- A cover for the outer end of a fixed hollow wheel spindle on a rover. It keeps the hub's bearing on and carries the drive gearbox inside the spindle. Distances are from the spindle's end face, outward positive, in mm.
- Spindle: 70 outside, 53 bore, with eight M4 threads on a 61.5 circle in its end.
- Bearing: the inner ring, 70 to 76 across, ends at 0 and must be clamped. A laminated shim behind the bearings is peeled at assembly until the plate clamps the ring as it seats.
- Gearbox: front face at −3, a 32 pilot 3 high, four M5 threads on a 40 circle, output shaft 14.
- The wheel's drive cap turns round it all: a 25 neck on the shaft from +1 outward, and a hollow 80 across with its floor at +10.
- Torque: 49 N m when the brake holds.
- Sealed in, with some grease.
- Twelve a year.

Everything here is round and must share one axis, so it is turned from 6061-T6 bar and then drilled.

A 52.95 mm spigot, 3 mm long, centres the plate in the spindle. A recess of 32 mm in its face centres the gearbox. The disc is 75 mm across: enough to overlap the bearing's inner ring, and 2.5 mm clear of the turning hollow all round. At 8 mm thick it stays 2 mm short of the hollow's floor. The 27 mm bore clears the turning neck by 1 mm.

No screw head may stand proud, so all are counterbored. Under the M4 heads 3.5 mm remains, and under the M5 heads, where the spigot adds thickness, 5.5 mm.

The brake's 49 N m gives 49 / (4 × 0.020) = 610 N at each M5 screw and 49 / (8 × 0.031) = 200 N at each M4. Tight screws hold both by friction. At a coefficient of 0.12 that takes 610 / 0.12 = 5.1 kN in each M5 and 200 / 0.12 = 1.7 kN in each M4. Stainless A2-70 screws, drawn to 70 % of their yield, give 2.8 kN in an M4 but only 4.5 kN in an M5, so the M5 screws are class 12.9, drawn to 6 kN. On the 27 mm² under each head that is 6000 / 27 = 220 MPa, and 6061-T6 yields at 240 MPa. Drawn to 70 % of their own yield, they would give nearly 11 kN and sink into the plate.

The model, in CadQuery:

```python
"""Nose plate. Closes the spindle: it holds the outer bearing and carries the gearbox.

z points outward; the spindle's end face, the brief's 0, lies at z = 30.
"""

import cadquery as cq

CLEAR = {3: 3.4, 4: 4.5, 5: 5.5, 6: 6.6, 8: 9}
COUNTERBORE = {4: (8, 4.5), 5: (9.5, 5.5), 6: (11, 6.5), 8: (14, 8.5)}
HUB_BEARING, HUB_BEARING_AT, HUB_SEAL = (70, 90, 10), (-66, 20), (75, 90, 8)  # 6814
SPINDLE_D = HUB_SEAL[0]
SPINDLE_BORE = 53
SPINDLE_END = HUB_BEARING_AT[1] + HUB_BEARING[2]
NOSE_T, NOSE_SPIGOT, NOSE_PCD, NOSE_BORE = 8, 3, 61.5, 27
GEARBOX_FACE = SPINDLE_END - NOSE_SPIGOT
GEARBOX_PILOT = (32, 3)
GEARBOX_PCD = 40

NOSE_SCREWS = dict(count=8, startAngle=22.5)

top = SPINDLE_END + NOSE_T

spigot = (
    cq.Workplane("XY", origin=(0, 0, GEARBOX_FACE))
    .circle((SPINDLE_BORE - 0.05) / 2)
    .extrude(NOSE_SPIGOT)
)

piece = (
    cq.Workplane("XY", origin=(0, 0, SPINDLE_END))
    .circle(SPINDLE_D / 2)
    .extrude(NOSE_T)
    .faces(">Z").edges().chamfer(0.3)
    .union(spigot)
    .faces(">Z").workplane(origin=(0, 0, top))
    .hole(NOSE_BORE)
    .faces("<Z").workplane(origin=(0, 0, GEARBOX_FACE))
    .hole(GEARBOX_PILOT[0], GEARBOX_PILOT[1] + 0.5)
    .faces("<Z").edges().chamfer(0.3)
)

piece = (
    piece.faces(">Z").workplane(origin=(0, 0, top))
    .polarArray(NOSE_PCD / 2, angle=360, **NOSE_SCREWS)
    .cboreHole(CLEAR[4], *COUNTERBORE[4])
    .faces(">Z").workplane(origin=(0, 0, top))
    .polarArray(GEARBOX_PCD / 2, startAngle=45, angle=360, count=4)
    .cboreHole(CLEAR[5], *COUNTERBORE[5])
)

result = piece
```
